Stations are from the motor's mounting face, positive rearward. This shaft carries a magnet rotor and a position sensor, and drives the customer's coupling.

- Coupling: 10 h7, 24 mm ahead of the face, with a flat 20 long and 9.5 across.
- Bearings: bore 10, pressed on, at 1 to 9 and 64 to 72 mm.
- Rotor: bore 12.00, from 12.5 to 60.5 mm, slid on and bonded. Its tongue is 2.97 wide and reaches in to radius 5.1. Ring magnets between its cores are magnetised along the axis, and the shaft must not short them.
- A loose collar, bore 12.1, fills 60.5 to 64 mm.
- Sensor rotor: bore 8.00, 4 long, from 78.5 mm, pressed on with some 2 kN. The room ends at 85 mm.

Loads: 90 N across the tip or 270 N at 4 mm ahead of the face, 20 N along, 2 N m. The air gap is 0.08 mm, so it must run true. Yearly need: 20,000.

An ordinary steel shaft would carry the magnets' flux from core to core and rob the air gap. Stainless 303 is practically non-magnetic and turns well. Bending is mild: 90 N × 29 mm gives at most 29 MPa, even on the 9.7 mm relief by the front bearing.

It is turned from bar. The output end, journals and sensor seat are then ground in one holding between centres, so they run true to each other. Each end has a 3.4 mm centre hole for this, and each shoulder a relief 0.5 mm wide for the wheel.

A 13.6 mm shoulder from 9 to 12.5 mm stops the front bearing on one side and the rotor on the other. The rotor's seat is 11.95 mm, loose enough to slide and bond. Its keyway floor lies at radius 5.05, just above the 10.004 mm rear journal, so the journal stays whole. Behind it the shaft drops to 9.6 mm, then to an 8.015 mm seat that holds the sensor rotor by 0.015 mm of interference.

The part in FreeCAD (millimetres):

```python
"""Shaft."""

import math

import FreeCAD as App
import Part
from FreeCAD import Vector

FRONT_LENGTH = 10
LEAD_IN = 0.3
BEARING_W = 8
FRONT_BEARING_AT = 1
COLLAR_L = 3.5  # from each bearing to the rotor, which stays clear of the brackets with the wave washer pressed flat
SHEET = 0.5
MOTOR_SHEETS, MOTOR_HUB_D = 107, 12
RESOLVER_SHEETS, RESOLVER_HUB_D = 8, 8
STATOR_END = FRONT_LENGTH + MOTOR_SHEETS * SHEET
CORE_SHEETS = (15, 30, 30, 15)
MAGNET_T = 1
KEYWAY_W = 3
KEYWAY_FLOOR = 5.05
ROTOR_AT = FRONT_BEARING_AT + BEARING_W + COLLAR_L
ROTOR_END = ROTOR_AT + sum(CORE_SHEETS) * SHEET + (len(CORE_SHEETS) - 1) * MAGNET_T
REAR_BEARING_AT = ROTOR_END + COLLAR_L
SHAFT_D, SHAFT_OUT, SHAFT_CHAMFER = 9.99, 24, 0.6
FLAT_L = 20
FLAT_ACROSS = 9.5
CENTRE_D, CENTRE_PILOT_D, CENTRE_DEPTH = 3.4, 1.6, 4
JOURNAL_D, NECK_D = 10.004, 9.6  # bearing seats k5
SHOULDER_D = 13.6  # the front bearing and the first core stop on it
CORE_SEAT_D, CORE_SEAT_END = MOTOR_HUB_D - 0.05, ROTOR_END + 1.5  # the cores slide on and are bonded, so that no press loads the magnets
RESOLVER_SEAT_D = RESOLVER_HUB_D + 0.015  # ground with the journals
NICK_W, NICK_DEPTH = 0.5, 0.15  # relief at each shoulder
JOURNAL_END = REAR_BEARING_AT + BEARING_W + 0.5
RESOLVER_SEAT = 15
RESOLVER_AT = STATOR_END + RESOLVER_SEAT
SHAFT_END = RESOLVER_AT + RESOLVER_SHEETS * SHEET + 0.8


def tan(degrees):
    return math.tan(math.radians(degrees))


def around_axis(profile):
    """A ring or round from its half section (radius, z)."""
    points = [Vector(r, 0, z) for r, z in profile]
    face = Part.Face(Part.makePolygon(points + points[:1]))
    return face.revolve(Vector(0, 0, 0), Vector(0, 0, 1), 360)


def shaft_nicks():
    """The reliefs at the shoulders: the seat's diameter, and the station at which each begins."""
    return [(JOURNAL_D, ROTOR_AT - COLLAR_L - NICK_W), (CORE_SEAT_D, ROTOR_AT), (JOURNAL_D, CORE_SEAT_END), (RESOLVER_SEAT_D, RESOLVER_AT)]


def shaft_profile():
    """Radius and station, from the tip to the rear end."""
    out, journal, shoulder, seat, neck, end = (d / 2 for d in (SHAFT_D, JOURNAL_D, SHOULDER_D, CORE_SEAT_D, NECK_D, RESOLVER_SEAT_D))
    front = ROTOR_AT - COLLAR_L
    return [
        (out - SHAFT_CHAMFER, -SHAFT_OUT), (out, SHAFT_CHAMFER - SHAFT_OUT), (out, 0), (journal, 0.5), (journal, front),
        (shoulder - LEAD_IN, front), (shoulder, front + LEAD_IN), (shoulder, ROTOR_AT), (seat, ROTOR_AT),
        (seat, CORE_SEAT_END - LEAD_IN), (seat - LEAD_IN, CORE_SEAT_END),
        (journal, CORE_SEAT_END), (journal, JOURNAL_END), (neck, JOURNAL_END + 0.6), (neck, RESOLVER_AT), (end, RESOLVER_AT),
        (end, SHAFT_END - 0.5), (end - LEAD_IN, SHAFT_END)]


def ring(outside, bore, length):
    return Part.makeCylinder(outside / 2, length).cut(Part.makeCylinder(bore / 2, length))


pilot, cone = CENTRE_PILOT_D / 2, CENTRE_D / 2
shaft = around_axis([(0, -SHAFT_OUT), *shaft_profile(), (0, SHAFT_END)])
for seat, station in shaft_nicks():
    nick = ring(seat + 1, seat - 2 * NICK_DEPTH, NICK_W)
    shaft = shaft.cut(nick.translated(Vector(0, 0, station)))

# a centre hole in each end, for grinding and for guiding the rotor into the stator
centre = around_axis([(0, 0), (cone, 0), (pilot, (cone - pilot) / tan(30)), (pilot, CENTRE_DEPTH), (0, CENTRE_DEPTH + pilot / tan(59))])
shaft = shaft.cut(centre.translated(Vector(0, 0, -SHAFT_OUT)))
shaft = shaft.cut(centre.rotated(Vector(0, 0, 0), Vector(1, 0, 0), 180).translated(Vector(0, 0, SHAFT_END)))

shaft = shaft.cut(Part.makeBox(2, SHAFT_D, FLAT_L, Vector(FLAT_ACROSS - SHAFT_D / 2, -SHAFT_D / 2, -SHAFT_OUT)))

# the cores' keyway, open to the rear
side, rear = KEYWAY_W / 2, CORE_SEAT_END + KEYWAY_W / 2
left = Vector(KEYWAY_FLOOR, -side, ROTOR_AT)
right = Vector(KEYWAY_FLOOR, side, ROTOR_AT)
round_end = Part.Arc(left, Vector(KEYWAY_FLOOR, 0, ROTOR_AT - side), right).toShape()
sides = Part.makePolygon([right, Vector(KEYWAY_FLOOR, side, rear), Vector(KEYWAY_FLOOR, -side, rear), left])
keyway = Part.Face(Part.Wire([round_end, *sides.Edges])).extrude(Vector(SHOULDER_D / 2, 0, 0))
shaft = shaft.cut(keyway)

result = shaft.removeSplitter()
Part.show(result)
```
